Background: a lever in a robot's elbow swings on a 6 mm axle, on two flanged ball bearings 6 × 13 × 5 pressed into one straight 13 mm bore from its two ends. A screw at the axle's end clamps everything on it.

Required is the piece between the two inner rings:
- The faces that the bearings' flanges sit against are 10.7 mm apart. The flanges are 1.1 mm thick.
- When clamped, the flanges must keep 0.2 mm of float in all, so that the clamping doesn't load the balls.
- The inner rings are 8.3 mm across outside. Nothing may touch the shields or outer rings.
- The piece is shut in before the axle arrives, and the axle must then pass through it blind.
- 400 a year.

Its length follows from the float. The outer faces of the bearings must stand 10.7 + 0.2 + 2 × 1.1 = 13.1 mm apart; less two bearings of 5 mm, that leaves 3.1 mm.

A plain ring of that length would drop to the bottom of the 13 mm bore, and the axle would hit its edge. So the middle is a collar 12.7 mm across, which keeps the ring within 0.15 mm of the bore's centre. The hole is 6.1 mm with a 0.3 mm chamfer at each end, enough to lead the axle in.

The collar mustn't rub on the bearings. At each end a nose 8 mm across and 0.5 mm long stands out of it and touches only the inner ring. Seen from the side it is the same both ways round, so it can't be put in wrongly.

It is turned, drilled and parted from 303 bar, then held by the collar for the second nose.

CAD program (FreeCAD, mm):

```python
"""Short spacer. Lies between the rocker's bearings; its collar keeps it in line for the axle."""

import FreeCAD as App
import Part
from FreeCAD import Vector

LEAD = 0.3  # lead-in of seats, spigots and shaft ends
SEAT_D = 13
BEARING_W = 5
FLANGE_T = 1.1
SPACER_D = 8
SPACER_BORE = 6.1
ROCKER_HUB_L = 12
SPACERS = {"short": ROCKER_HUB_L + FLANGE_T - 2 * BEARING_W}


def turned(steps, bore, bore_lead=LEAD):
    """The half section of a round piece that stands on z = 0: (diameter, length) steps, with a chamfer on each outer corner."""
    z, points = 0, []
    for k, (d, length) in enumerate(steps):
        below = steps[k - 1][0] if k else 0
        above = steps[k + 1][0] if k + 1 < len(steps) else 0
        edge = min(LEAD, length / 4, (d - bore) / 8)
        points += [(d / 2 - edge, z), (d / 2, z + edge)] if d > below + 2 * edge else [(d / 2, z)]
        z += length
        points += [(d / 2, z - edge), (d / 2 - edge, z)] if d > above + 2 * edge else [(d / 2, z)]
    points += [(bore / 2 + bore_lead, z), (bore / 2, z - bore_lead), (bore / 2, bore_lead), (bore / 2 + bore_lead, 0)]
    return Part.Face(Part.makePolygon([Vector(x, 0, h) for x, h in points + points[:1]]))


SPACER_COLLAR, SPACER_NOSE = SEAT_D - 0.3, 0.5

nose = (SPACER_D, SPACER_NOSE)
section = turned([nose, (SPACER_COLLAR, SPACERS["short"] - 2 * SPACER_NOSE), nose], SPACER_BORE)
tube = section.revolve(Vector(0, 0, 0), Vector(0, 0, 1), 360)

result = tube
Part.show(result)
```
